Please design the seal for a bolted deck hatch on an outdoor vehicle that must withstand rain and water jets.

The deck opening is 684 × 412 mm with 4 mm corner radii. A steel rim, 8 mm high, is welded round it; the rim's inside measures 708 × 436 mm, also with 4 mm corners, on the same centre. The lid is thin sheet, screwed down hard onto the rim at points up to 292 mm apart, so it may bow a little between them. The screws are all outside the seal.

A battery pack 410 mm long is lifted through the opening, so nothing may hang into it. The hatch is opened for service and closed again on the same seal. Two per vehicle, 80 a year.

The rim stops the lid 8 mm above the deck, so the seal's squeeze depends on its thickness and not on how hard someone tightens the screws. I use closed-cell EPDM foam, which soaks up hardly any water and stands weather, 11 mm thick. It closes by 3 mm, about a quarter, and still touches where the lid bows up a millimetre or two.

It is cut from sheet as one closed ring, without a joint that could leak. Outside it measures 707 × 435 mm, which leaves 0.5 mm to the rim so that it drops in without buckling. Inside it is 684 × 412 mm, flush with the opening, so the battery does not catch it. That makes the ring 11.5 mm wide, enough to glue to the deck, where it stays when the lid comes off.

CAD program (CadQuery, mm):

```python
"""Gasket."""

import cadquery as cq

HATCH_SIZE = (752, 480)
COAMING_IN = 22
DECK_OPENING = 34
GASKET_T = 11

outer = COAMING_IN + 0.5
inner = DECK_OPENING
t = GASKET_T


def set_in(size, by):
    """A rounded rectangle with each edge moved inward."""
    w, h = size
    return cq.Sketch().rect(w - 2 * by, h - 2 * by).vertices().fillet(4).reset()


rim = cq.Workplane("XY").placeSketch(set_in(HATCH_SIZE, outer)).extrude(t)
opening = cq.Workplane("XY").placeSketch(set_in(HATCH_SIZE, inner)).extrude(t)

result = rim.cut(opening)
```
